- Holds a closed linear slide under a boom, level and parallel to it.
- Datum: the boom's underside, on its centre line. The boom is a steel tube 80 mm wide with an 8 mm wall and corners of 12 mm radius.
- The slide's case is 250 mm long and 50 mm high. Its back is upright, 10 mm in front of the centre line, with its middle 45 mm below the datum.
- In the case's back: M5 threads 11 mm deep, 55 and 85 mm to each side of the middle, 15 mm above and below it.
- Load: 15 kg, centred 300 mm in front of the case's back, and 200 N along the slide.
- The slide must come off from below, with the boom in place.
- Welding fumes and spatter. 30 a year.

One face lies under the boom and one stands behind the slide, at a right angle: that is a length of angle. I use bright 75 x 50 x 8, because its faces are straight enough to mount a slide on without milling. The 75 leg hangs down behind the case, the 50 leg lies against the boom, and 260 mm covers the case's length.

The weight hangs forward and tries to peel the upper leg off. Two M8 screws sit 30 mm behind the case's back. The leg pries about the line where the tube's flat ends and its corner begins, only 8 mm further back: 150 N x 338 / 8 is 6.3 kN, or 3.2 kN each, which an M8 screw still takes. The leg itself bends at under 20 MPa.

The case is held by four M5 screws in its outermost threads, 170 mm apart, for the best hold against twist. The M8 screws go up from below into the boom's wall, so bracket and slide come down together. Sawn, drilled in a jig, painted.

The model, in FreeCAD:

```python
"""Slide hanger. y = 0 is the back of the slide's case, 10 in front of the boom's centre line; y points to the rear, z down from the boom's underside."""

import FreeCAD as App
import Part
from FreeCAD import Vector

Y, UP = Vector(0, 1, 0), Vector(0, 0, 1)
BOTH = (-1, 1)
CLEAR = {3: 3.4, 4: 4.5, 5: 5.5, 6: 6.6, 8: 9, 10: 11, 12: 13.5, 16: 17.5}  # clearance holes, ISO 273


def grid(w, h, x=0, y=0):
    """The corners of a hole pattern w by h about (x, y)."""
    return [(x + i * w / 2, y + j * h / 2) for i in BOTH for j in BOTH]


BOOM = (80, 120, 8)
BOOM_Z = 1520
SLIDE_FOOT = 70
HANGER, HANGER_L, HANGER_BOLT = (50, 75, 8), 260, (80, 30)
HANGER_SCREWS = grid(2 * SLIDE_FOOT + 30, 30)
CROSS_Z = BOOM_Z - 105


def holes(points, d, depth, way=UP):
    return [Part.makeCylinder(d / 2, depth, Vector(*p), way) for p in points]


def angle_section(w, h, wall, x=0):
    points = [(0, 0), (w, 0), (w, wall), (wall, wall), (wall, h), (0, h), (0, 0)]
    return Part.Face(Part.makePolygon([Vector(x, y, z) for y, z in points]))


# drawn with its top face on z = 0, upside down
hanger = angle_section(*HANGER, x=-HANGER_L / 2).extrude(Vector(HANGER_L, 0, 0))
hanger = hanger.cut(holes([(s * HANGER_BOLT[0], HANGER_BOLT[1], 0) for s in BOTH], CLEAR[8], HANGER[2]))
hanger = hanger.cut(holes([(x, 0, BOOM_Z - BOOM[1] / 2 - CROSS_Z + z) for x, z in HANGER_SCREWS], CLEAR[5], HANGER[2], Y))

result = hanger
Part.show(result)
```
